Pressing a button on a tabletop box makes this part let go of a sprung lid. It rocks on a fixed 3 mm steel pin. Heights and distances are in millimetres from the pin's axis; "front" is toward the user.

- Button: its pusher, 14 wide, rests 4.5 in front and 13 below, and moves 2.2 to the rear.
- Return spring: 6 outside, 0.6 wire, at the same height. Its fixed seat is 6.8 behind, and it is 7.8 long at rest, pushing forward with 4.4 N.
- Lid: a ledge whose top is 21.5 above and whose edge is 0.4 in front. It pulls up with a few newtons. On closing it comes straight down and must latch by itself.
- Slot in the body: 22.5 wide, from 8.5 to 0.5 in front, between 12.5 and 15 above.
- Bracket: 28.3 between its cheeks.
- Sliding contact without grease, several times a day.
- 20,000 a year.

The latch slides on pin, pusher and ledge without grease, which points to acetal. Its profile is nearly the same right across, so the mould opens along the pin's bore and needs no slides.

The arm is 3.5 mm thick and 20 mm wide, to pass the slot. Its barb reaches 1.5 mm behind the pin and so covers the ledge by 1.9 mm. A 2.2 mm push at 13 mm moves the hook 2.2 x 21.5 / 13 = 3.6 mm, enough to clear it. A ramp on top lets the descending ledge push the hook aside.

The lid's pull acts within 1.5 mm of the pin. The spring's 4.4 N x 13 mm = 57 N mm therefore holds the hook up to about 38 N, well above the lid's pull.

The hub is 27.2 mm long between the cheeks, which limits side play, with a 3.2 mm bore. A 4.4 mm spigot centres the spring. The foot's front corner slopes, so that the pusher does not catch under it.

CAD program (CadQuery, mm):

```python
"""Latch."""

import cadquery as cq
from math import radians, tan

DRAFT = 0.5
STRIKER = 122.5
BUTTON_Z = 88
LATCH_Z = 101
LATCH_W = 20
LATCH_PIN = 3
ARM_FRONT = -4.5
ARM_BACK = -1
BARB = 1.5
CHEEK = 14
PUSH = BUTTON_Z - LATCH_Z
SPIGOT = 4.4

catch = STRIKER - LATCH_Z
arm = (
    cq.Workplane("YZ")
    .polyline([
        (ARM_FRONT, PUSH - 2),
        (ARM_FRONT + 1, PUSH - 4),
        (ARM_BACK, PUSH - 4),
        (ARM_BACK, catch),
        (BARB, catch),
        (BARB, catch + 0.7),
        (ARM_FRONT + 1.5, catch + 6),
        (ARM_FRONT, catch + 6),
    ])
    .close()
    .extrude(LATCH_W / 2, both=True, taper=DRAFT)
)
barrel = cq.Workplane("YZ").circle(3.6).extrude(CHEEK - 0.4, both=True, taper=DRAFT)
spigot = cq.Workplane("XZ", origin=(0, ARM_BACK + 2, PUSH)).circle(SPIGOT / 2).extrude(3)

# The pin bore is narrowest in the middle and opens towards both cheeks.
bore_r = (LATCH_PIN + 0.2) / 2
mouth_r = bore_r + CHEEK * tan(radians(DRAFT))
bore = (
    cq.Workplane("XY")
    .polyline([(-CHEEK, 0), (-CHEEK, mouth_r), (0, bore_r), (CHEEK, mouth_r), (CHEEK, 0)])
    .close()
    .revolve(360, (0, 0, 0), (1, 0, 0))
)

result = arm.union(barrel).union(spigot).cut(bore)
```
